- Holds down the rear of a toy airplane's removable wing. A screw 39.5 mm further forward locks the front.
- Glued to the wing: soft foam, flat underside, which may be recessed.
- Catches under a plastic deck 1.1 mm thick. The deck's top is level and lies 1.7 below the foam at the part's middle; the foam's underside rises 2° toward the front.
- Slot in the deck: 9.5 wide, 4.6 long. The wing is lowered 2.4 ahead of its final place, then slides 2.4 aft. At home, within the slot, the part may come no closer than 0.5 to its rear edge.
- Around the deck the body's opening is 17.9 wide, which limits anything below the foam.
- Pull: 1.6 N upwards, 4.4 times the airplane's weight of 37 g, all on this part at worst.
- Fitted and removed by children, outdoors.
- 100,000 a year.

Foam is the weak partner here, so the hook starts as a plate of 17 × 10 mm. Only glue holds it to the wing; less its window it spreads 1.6 N over about 145 mm² of bond, or 0.01 MPa. It is set parallel to the deck, not to the foam, and stands 0.4 below the foam at its middle, inside the 17.9 opening.

From it hangs a leg 9 wide and 1.2 thick, with a toe that reaches 2.4 aft, exactly the slide. The toe's top is 2.45 below the plate, which leaves 0.05 under the deck, so the wing does not rattle. Its tip drops 0.35 to find the deck's edge. With the full pull at the tip the toe sees 1.6 × 2.4 / (9 × 1.2² / 6) = 1.8 MPa, little for ABS.

A toe under a plate would normally need a slide in the injection mould. I leave a window in the plate right above it, so the core passes through and forms the toe's top. The mould then opens straight.

The part in CadQuery (millimetres):

```python
"""Wing hook. Its origin is the middle of the plate's underside; +y is forward, +z up.

HOOK_Z and the last figure of REAR_DECK, the deck's top, are heights from the foam's underside over the plate's middle.
"""

import math
import cadquery as cq

DRAFT = 1
SHUT_OFF = 3
WALL, ROOT_R = 1.1, 0.25  # ABS fittings
HOOK_Z = -0.4
HOOK_PLATE = (17, 10)
HOOK_WIDE = 9
HOOK_THICK = 1.2
HOOK_TOE = 2.4
REAR_DECK = (-43, -57, -1.7)


def tan(degrees):
    return math.tan(math.radians(degrees))


def hook_plan():
    return cq.Sketch().rect(*HOOK_PLATE).vertices().fillet(0.8)


TOE_TOP = REAR_DECK[2] - WALL - 0.05 - HOOK_Z  # in the hook's own z
TOE_ROOT = -0.6


def toe_window():
    """The steel that passes through the hook's plate to form the top of the toe."""
    tip, lean = TOE_ROOT - HOOK_TOE, (WALL + 1 - TOE_TOP) * tan(SHUT_OFF)
    ramp = [(TOE_ROOT, TOE_TOP), (tip + 0.6, TOE_TOP), (tip, TOE_TOP - 0.35), (tip - 0.1, TOE_TOP - 0.35), (tip - 0.1 - lean, WALL + 1), (TOE_ROOT, WALL + 1)]
    sides = (
        cq.Workplane("XY", origin=(0, 0, TOE_TOP - 0.5))
        .rect(HOOK_WIDE + 0.2, 10)
        .extrude(6, taper=-SHUT_OFF)
    )
    return cq.Workplane("YZ").polyline(ramp).close().extrude(HOOK_WIDE, both=True).intersect(sides)


tip, bottom = TOE_ROOT - HOOK_TOE, TOE_TOP - HOOK_THICK
front = TOE_ROOT + HOOK_THICK

plate = cq.Workplane("XY").placeSketch(hook_plan()).extrude(WALL, taper=DRAFT)
toe = (
    cq.Workplane("XY")
    .moveTo(0, (tip + front) / 2)
    .rect(HOOK_WIDE, front - tip)
    .extrude(bottom, taper=DRAFT)
)
hook = plate.union(toe).cut(toe_window())

# The inside corners under the plate, then the one behind the toe
hook = hook.edges(
    cq.selectors.BoxSelector(
        (-HOOK_WIDE / 2 - 0.1, TOE_ROOT + 0.1, -0.01),
        (HOOK_WIDE / 2 + 0.1, front + 0.1, 0.01),
    )
).fillet(ROOT_R)
hook = hook.edges(cq.selectors.NearestToPointSelector((0, TOE_ROOT, TOE_TOP))).fillet(0.1)

result = hook
```
